- Needed: 20,000 a year, to seal a 100 mm screw cap on the neck of a liquid container.
- Datum: the cap's flat ceiling.
- A ring stands down from the ceiling, 86.1 mm in diameter. It has a lip 0.2 mm proud that begins 3 mm below the ceiling. The cap's side wall is 100 mm in diameter.
- The neck's rim is a flat land from 89.2 to 94 mm in diameter. With the cap tight it stops 2.6 mm from the ceiling.
- The rim turns against the seal in the last part of a turn.
- The seal must stay in the cap when it is off, without adhesive, and come out by hand for washing.
- Pressure 3.5 kPa; water, 70% ethanol, dilute bleach; -20 to 80 °C.

A flat ring is enough, because the rim is flat and the pressure is low. It is 3 mm thick, which fills the space above the lip. The 2.6 mm gap then squeezes it 0.4 mm, or 13%.

Its free inside diameter is 84 mm. Stretched over the 86.1 mm ring it grips by 2.5% and sits behind the lip, so no glue is needed and it can be peeled off. The outside is 96 mm. Even stretched it stays clear of the 100 mm wall, and it covers the rim's land on both sides.

TPE of 40 Shore A follows small errors in the rim under hand torque. It is injection moulded, with the gate on the outer edge, so that no gate mark crosses the sealing face. Both faces are plain, so it can go in either way up.

CAD program (FreeCAD, mm):

```python
"""Gasket."""

import FreeCAD as App
import Part
from FreeCAD import Vector

GASKET_ID = 84
GASKET_OD = 96
GASKET_T = 3

outer = Part.makeCylinder(GASKET_OD / 2, GASKET_T)
inner = Part.makeCylinder(GASKET_ID / 2, GASKET_T)

result = outer.cut(inner)
Part.show(result)
```
